Pushed by a screw and steadied by a bar, this jaw closes a small bench vise with 4.2 kN at the centre of its gripping plate. Taking the screw's axis as datum, the 76 x 13 x 4 mm plate has its top 52 mm above it and M5 screws 27.5 mm each side at 45.5 mm; pipe of 15 to 30 mm is held 25 mm above it, and the 12 x 24 mm upright steel bar, with 4 mm corners, is fixed 28.5 mm below it with its end 46 mm behind the gripping face. The 14 mm screw shank turns in the jaw, its 21 mm head pushing with 5.4 kN at 56.5 mm behind that face through a 15 x 21 x 1 mm washer, while a second such washer and a 20 mm clip at 12.7 mm pull the jaw open; nothing may hang lower than 55 mm, and 20,000 a year are required.

The jaw must turn an offset push into a straight grip, so a stiff leg joins plate, screw and bar. Grey iron, sand cast on the centre plane, gives the flared top and narrow leg in one piece.

The leg is 31 mm wide. Beside the 14.5 mm screw bore, 16.5 x 39.5 mm of iron carries 4.2 kN x 45.5 mm = 191 N m, which is about 45 MPa.

A 29 mm boss carries the head's thrust. Its 23 mm spot-face is 2 mm deep, so it takes in the washer and the edge of the head with 1 mm of room all round; the bore centres the screw, and the shank centres the washer. The clip's washer has a machined seat 14 mm behind the gripping face.

The bar's socket is 31.5 mm deep with about 9.5 mm of iron each side. Its 0.1 mm of clearance takes retaining compound, and an M6 hole from below takes a set screw that seats the bar.

The plate's rebate and the pipe teeth are milled. The teeth stand 2 mm back so the plates close first.

The model, in FreeCAD:

```python
"""Moving jaw. The origin lies in the gripping face, 75 mm below the screw's axis; x runs back from that face and z up."""

import math
import FreeCAD as App
import Part
from FreeCAD import Vector

DRAFT = 1.5
SLOPE = math.tan(math.radians(DRAFT))
STOCK = 2  # left on faces that are machined
BAR_Z = 46.5
SCREW_Z = 75
TOP_Z = 127
JAW_W, PLATE_H, PLATE_T = 76, 13, 4
PLATE_Z = TOP_Z - PLATE_H / 2
PLATE_HOLES = (-27.5, 27.5)
M5 = 5
M5_PITCH = 0.8
M5_TAP_DEPTH, M5_DRILL_DEPTH = 10, 13
PIPE_W, PIPE_FACE, PIPE_ROOT = 21, 2, 28
PIPE_UNDER, PIPE_LIP, PIPE_Z, PIPE_TOP = 91, 93, 100, 111
PIPE_GROOVES = [(7.5, 4.5), (3.5, 5.5), (-7.5, 4.5), (-3.5, 5.5), (0, 7.5)]  # 90 degree vees: height above the pipe's axis, depth
CROWN = [(115, 50, 1, 10, 31, 0.9, 0.63), (122, 52, 1, 9, 25.5, 0.95, 0.67), (131, 52, 1, 7, 15, 0.95, 0.8)]
MOVING_JAW = [
    (23.5, 3, 16, 32, 46, 1, 1),
    (25, 8.5, 15, 32, 47.5, 1, 1),
    (29, 13.5, 14.5, 32, 49, 1, 1),
    (36, 15.3, 14.5, 33, 51, 1, 1),
    (45, 15.5, 14.5, 33, 53, 1, 1),
    (55, 15.5, 14.5, 33, 54, 1, 1),
    (66, 15.5, 14.5, 32, 55, 1, 0.97),
    (76, 15.5, 14.5, 31, 54, 1, 0.92),
    (85, 15.7, 14.5, 29, 50.5, 1, 0.84),
    (92, 17, 14, 26, 46.5, 0.97, 0.76),
    (98, 21, 11.5, 22, 42.5, 0.85, 0.7),
    (102.5, 27.5, 8, 18.5, 39.5, 0.75, 0.65),
    (105.5, 36, 4.5, 15.5, 37.5, 0.72, 0.62),
    (109, 44, 2, 13, 35, 0.78, 0.61),
    *CROWN,
]
BOSS_D, BOSS_FRONT, HEAD_SEAT, SEAT_D = 29, 57.5, 56.5, 23
BORE_D, CLIP_SEAT, BAR_SEAT = 14.5, 14, 46
BAR_W = 12
BAR_H = 24
BAR_R = 4
SOCKET_PLAY = 0.1  # filled with retaining compound
M6 = 6
BAR_SCREW_AT = 12  # from the bar's end; it seats the bar the way that clamping loads it
THRUST_T = 1


def polygon_face(points):
    return Part.Face(Part.makePolygon(points + points[:1]))


def turned(profile, origin):
    """A solid of revolution about the line along x through origin, from (x, radius) points."""
    origin = Vector(*origin)
    face = polygon_face([origin + Vector(x, radius, 0) for x, radius in profile])
    return face.revolve(origin, Vector(1, 0, 0), 360)


def drafted(profile, width):
    """A convex side profile of (x, z) points, drawn out to both sides of the parting plane."""
    middle = [Vector(x, 0, z) for x, z in profile]
    end = []
    for i, corner in enumerate(middle):
        arriving = (corner - middle[i - 1]).normalize()
        leaving = (middle[(i + 1) % len(middle)] - corner).normalize()
        inward = (leaving - arriving) * (width / 2 * SLOPE / arriving.cross(leaving).Length)
        end.append(corner + inward + Vector(0, -width / 2, 0))
    faces = [polygon_face(middle), polygon_face(end)]
    for i in range(len(middle)):
        faces.append(polygon_face([middle[i - 1], middle[i], end[i], end[i - 1]]))
    half = Part.Solid(Part.Shell(faces))
    return half.fuse(half.mirror(Vector(0, 0, 0), Vector(0, 1, 0)))


def slab(x0, x1, z0, z1, width):
    return drafted([(x0, z0), (x1, z0), (x1, z1), (x0, z1)], width)


def boss(d, root, end):
    """A cast boss along the screw's axis, its end a flat cone for draft."""
    shoulder = end - math.copysign(0.7, end - root)
    return turned([(root, 0), (root, d / 2), (shoulder, d / 2), (end, 0)], (0, 0, SCREW_Z))


def tapped_hole(d, pitch, thread, depth, origin):
    """A blind tapped hole along +x, with the drill's point."""
    core = round(d - pitch, 1) / 2
    return turned(
        [(0, 0), (0, d / 2), (thread, d / 2), (thread, core), (depth, core), (depth + 0.6 * core, 0)], origin
    )


def quarter(start, corner, end, full):
    start, corner, end = Vector(*start), Vector(*corner), Vector(*end)
    pulls = (0, 0.85 * full**2, full)
    curve = Part.BezierCurve()
    curve.setPoles(
        [start + (corner - start) * k for k in pulls] + [end + (corner - end) * k for k in pulls[::-1]]
    )
    return curve.toBSpline()


def flared_jaw(rows):
    """A jaw as cast, with the plate's face at x = 0."""
    sections = []
    for z, half, near, widest, back, full_near, full_back in rows:
        outline = []
        for y in (half, -half):
            side = quarter((near, 0, z), (near + half * SLOPE, y, z), (widest, y, z), full_near)
            rear = quarter((widest, y, z), (back - half * SLOPE, y, z), (back, 0, z), full_back)
            side.join(rear)  # one smooth edge for each side
            outline.append(side.toShape())
        sections.append(Part.Wire(outline))
    jaw = Part.makeLoft(sections, True, False, False, 8)
    return jaw.common(slab(-JAW_W, JAW_W, rows[0][0] + 0.5, TOP_Z + STOCK + 0.5, JAW_W))


def pipe_jaw():
    """As cast."""
    return drafted(
        [(PIPE_ROOT, PIPE_TOP), (PIPE_FACE, PIPE_TOP), (PIPE_FACE, PIPE_LIP), (PIPE_ROOT, PIPE_UNDER)], PIPE_W
    )


def jaw_cuts():
    """What is machined off a jaw: its top, the plate's rebate, two tapped holes and the pipe teeth."""
    top = Part.makeBox(JAW_W, 2 * JAW_W, PLATE_H, Vector(-JAW_W / 2, -JAW_W, TOP_Z))
    cuts = [Part.makeBox(2 * PLATE_T, 2 * JAW_W, 2 * PLATE_H, Vector(-PLATE_T, -JAW_W, TOP_Z - PLATE_H))]
    for y in PLATE_HOLES:
        cuts.append(tapped_hole(M5, M5_PITCH, M5_TAP_DEPTH, M5_DRILL_DEPTH, (PLATE_T, y, PLATE_Z)))
    for height, depth in PIPE_GROOVES:
        z = PIPE_Z + height
        vee = polygon_face(
            [Vector(0, -JAW_W, z - depth), Vector(depth, -JAW_W, z), Vector(0, -JAW_W, z + depth)]
        )
        cuts.append(vee.extrude(Vector(0, 2 * JAW_W, 0)))
    return top.multiFuse(cuts).removeSplitter()


def moving_jaw_casting():
    jaw = flared_jaw(MOVING_JAW).fuse(boss(BOSS_D, BAR_SEAT - 10, BOSS_FRONT + STOCK))
    # where the boss leaves the jaw's back
    boss_root = App.BoundBox(
        BAR_SEAT - 10, -BOSS_D, SCREW_Z - BOSS_D, BOSS_FRONT, BOSS_D, SCREW_Z + BOSS_D
    )
    jaw = jaw.makeFillet(6, [e for e in jaw.Edges if boss_root.isInside(e.BoundBox)])
    jaw = jaw.fuse(boss(SEAT_D, CLIP_SEAT + 10, CLIP_SEAT - STOCK)).fuse(pipe_jaw())
    # where the pipe jaw's sides and underside run into the jaw
    pipe_root = App.BoundBox(0, -PIPE_W, PIPE_UNDER, PIPE_ROOT, PIPE_W, PIPE_TOP)
    edges = [
        e
        for e in jaw.Edges
        if pipe_root.isInside(e.BoundBox) and not isinstance(e.Curve, Part.Line) and e.CenterOfMass.x > PLATE_T
    ]
    return jaw.makeFillet(2, edges)


def screw_cylinder(radius, x, length):
    return Part.makeCylinder(radius, length, Vector(x, 0, SCREW_Z), Vector(1, 0, 0))


jaw = moving_jaw_casting().cut(jaw_cuts())

# the screw's boss: faced at both ends, bored through, and counterbored for the screw's head
jaw = (
    jaw.cut(screw_cylinder(BOSS_D, BOSS_FRONT, 2 * STOCK))
    .cut(screw_cylinder(BORE_D / 2, 0, BOSS_FRONT + STOCK))
    .cut(screw_cylinder(SEAT_D / 2 + 1, 0, CLIP_SEAT))
    .cut(screw_cylinder(SEAT_D / 2, HEAD_SEAT - THRUST_T, 2 * STOCK))
)

# the bar's socket, tapped from below for its set screw
socket_w, socket_h = BAR_W + SOCKET_PLAY, BAR_H + SOCKET_PLAY
socket = Part.makeBox(BAR_SEAT, socket_w, socket_h, Vector(0, -socket_w / 2, BAR_Z - socket_h / 2))
socket = socket.makeFillet(BAR_R, [e for e in socket.Edges if e.BoundBox.XLength > BAR_SEAT / 2])
set_screw = Part.makeCylinder(M6 / 2, BAR_Z, Vector(BAR_SEAT - BAR_SCREW_AT, 0, 0))

result = jaw.cut(socket).cut(set_screw).removeSplitter()
Part.show(result)
```
